A robot tool changer can be fitted with a bought ten-pole plug module. This part carries the module's robot-side half under the changer's round body.

Datum: middle of the body's flat; x across, y toward the tool, depth away from the body.

- Body: flat 30.8 mm wide and 24 long, with M3 threads 5.4 deep at (5.6, 7.9) and (−5.6, −7.9). Between them a 12 mm bore opens at (0, 1); the changer's locking bolt turns in it and ends 0.2 mm inside the flat.
- Neighbours seat against the body's two end faces at y ±12, so nothing may stand past them.
- Module: sits astride a rib 19 mm wide and 3 high, whose face is at depth 9; two M3 screws at (±12.5, 0).
- Load: only the module, its plug force and its cable.
- Indoors, oil mist.
- 1,000 a year.

Little force acts here, so ordinary 6061-T6 is enough, milled to a step and anodised.

The plate is 31 mm wide and 6 thick, with the 19 mm rib standing 3 mm higher. It is 23.6 mm long and so stays 0.2 mm back from each end face of the body.

Two M3 × 10 screws hold it. Their heads sink into counterbores 3.5 mm deep in the rib, 0.5 mm below the face that the module sits on. That leaves 5.5 mm of plate under each head and 4.5 mm of screw in the body, which stops short of the end of the 5.4 mm thread. The module's two M3 holes go right through the lower steps, so they can be drilled and tapped from the same side as the counterbores. The edges of the top and bottom faces are broken by 0.2 mm.

The part in OpenSCAD (millimetres):

```openscad
// Head plate.

$fn = 96;

HEAD_H = 24;
PLATE_W = 31;
PLATE_T = 6;
LAND_W = 19;
LAND_H = 3;
PLATE_H = PLATE_T + LAND_H;
PLATE_SETBACK = 0.2;  // from joint face and mounting face, so that only the bodies seat
PLATE_CHAMFER = 0.2;
PLATE_THREAD = 3;
PLATE_SINK_D = 3.3;
PLATE_HOLE_D = 3.2;
PLATE_CBORE_D = 6;
PLATE_CBORE_DEPTH = 3.5;
PLATE_SCREW_X = 5.6;
HEAD_SCREWS = [[PLATE_SCREW_X, -4.1], [-PLATE_SCREW_X, -19.9]];  // x, and z from the body's tool end; either side of the locking bolt
MODULE_X = 12.5;  // M3 holes for the module
HEAD_MODULE_Z = -HEAD_H / 2;
eps = 0.01;

// Length, screw holes and module holes of the plate under one half, from the plate's middle.
function plate_layout(face_z, screws, module_z) =
    let (middle = face_z / 2)
    [
        abs(face_z) - 2 * PLATE_SETBACK,
        [for (s = screws) [s[0], s[1] - middle]],
        [for (x = [-MODULE_X, MODULE_X]) [x, module_z - middle]]
    ];

HEAD_PLATE = plate_layout(-HEAD_H, HEAD_SCREWS, HEAD_MODULE_Z);

// A block centred in x and y, between two heights.
module block(width, length, bottom, top) {
    translate([-width / 2, -length / 2, bottom])
        cube([width, length, top - bottom]);
}

module counterbore_hole() {
    translate([0, 0, -eps])
        cylinder(d = PLATE_HOLE_D, h = PLATE_H + 2 * eps);
    translate([0, 0, PLATE_H - PLATE_CBORE_DEPTH])
        cylinder(d = PLATE_CBORE_D, h = PLATE_CBORE_DEPTH + eps);
}

module countersink_hole() {
    sink = (PLATE_SINK_D - PLATE_THREAD) / 2;  // 90 degree countersink
    translate([0, 0, -eps])
        cylinder(d = PLATE_THREAD, h = PLATE_T + 2 * eps);
    translate([0, 0, PLATE_T - sink])
        cylinder(r1 = PLATE_THREAD / 2, r2 = PLATE_SINK_D / 2 + eps, h = sink + eps);
}

// A stepped plate; the face at z = 0 lies on the body's flat.
module module_plate(length, screw_holes, module_holes) {
    c = PLATE_CHAMFER;
    difference() {
        union() {
            hull() {
                block(PLATE_W - 2 * c, length - 2 * c, 0, PLATE_T);
                block(PLATE_W, length, c, PLATE_T);
            }
            hull() {
                block(LAND_W, length, c, PLATE_H - c);
                block(LAND_W - 2 * c, length - 2 * c, c, PLATE_H);
            }
        }
        for (p = screw_holes)
            translate(p) counterbore_hole();
        for (p = module_holes)
            translate(p) countersink_hole();
    }
}

module_plate(HEAD_PLATE[0], HEAD_PLATE[1], HEAD_PLATE[2]);
```
